- A tracked robot carries a swinging tool module between two aluminium cheeks. This ring lines the pivot's hole in a cheek and gives the module's side a face to rub on.
- Depths count from the cheek's inner face, into the cheek.
- The hole is 28 mm in diameter to a depth of 3, and 36 mm beyond that.
- A 20.9 mm nose passes through the ring. It turns up to 45 degrees each way, only when a belt is tensioned.
- The nose's 36 mm shoulder begins at 4.2 deep; the ring must not touch it.
- The ring may not stand proud of the cheek, as the module has only 0.5 mm of play on each side.
- It is fitted from the 36 mm side, and the module pushes it back that way.
- Dust, oil and splashes. 80 a year.

The module would wear the soft aluminium, so the rubbing face is stainless 303, which also stands the splashes. Seat and bore are turned in one chucking, which keeps them concentric.

The seat measures 28.04 mm, a press fit of 0.04 mm in the 28 mm hole. A rim of 32 mm diameter and 1 mm thickness stops against the step at 3 mm, which sets the front face flush with the cheek. The whole ring is 4 mm long and stays 0.2 mm clear of the nose's shoulder. If the press fit ever let go, that shoulder would catch the ring.

The bore is 21 mm, which leaves the nose 0.1 mm of play. Round the bore the front face is sunk 0.4 mm out to 24.5 mm diameter, so the module rubs only on the outer band.

CAD program (build123d, mm):

```python
"""Pivot bush. The bright ring round the pivot, on which the module bears; its front face, flush with the cheek's inner face, is z = 0, and z runs into the cheek."""

from build123d import *

LEAD = 0.5  # lead-in of bores, spigots and shaft ends
BREAK = 0.3  # broken edge
NOSE_D = 21
BUSH_D = 28
BUSH_STEP = (24.5, 0.4)
BUSH_L = 4
BUSH_RIM = (32, 1)
BUSH_PRESS = 0.04


def half_section(*corners):
    """The sketch of a turned piece, from its corners (radius, height) or (radius, height, chamfer)."""
    with BuildSketch(Plane.XZ) as section:
        Polygon(*[corner[:2] for corner in corners], align=None)
        for r, z, size in (corner for corner in corners if len(corner) == 3):
            chamfer(section.vertices().sort_by_distance((r, z, 0))[0], size)
    return section.sketch


seat, rim = (BUSH_D + BUSH_PRESS) / 2, BUSH_L - BUSH_RIM[1]
with BuildPart() as bush:
    revolve(half_section((NOSE_D / 2, BUSH_STEP[1], BREAK), (BUSH_STEP[0] / 2, BUSH_STEP[1]), (BUSH_STEP[0] / 2, 0), (seat, 0, LEAD), (seat, rim),
                         (BUSH_RIM[0] / 2, rim), (BUSH_RIM[0] / 2, BUSH_L), (NOSE_D / 2, BUSH_L, BREAK)), Axis.Z)

result = bush.part
```
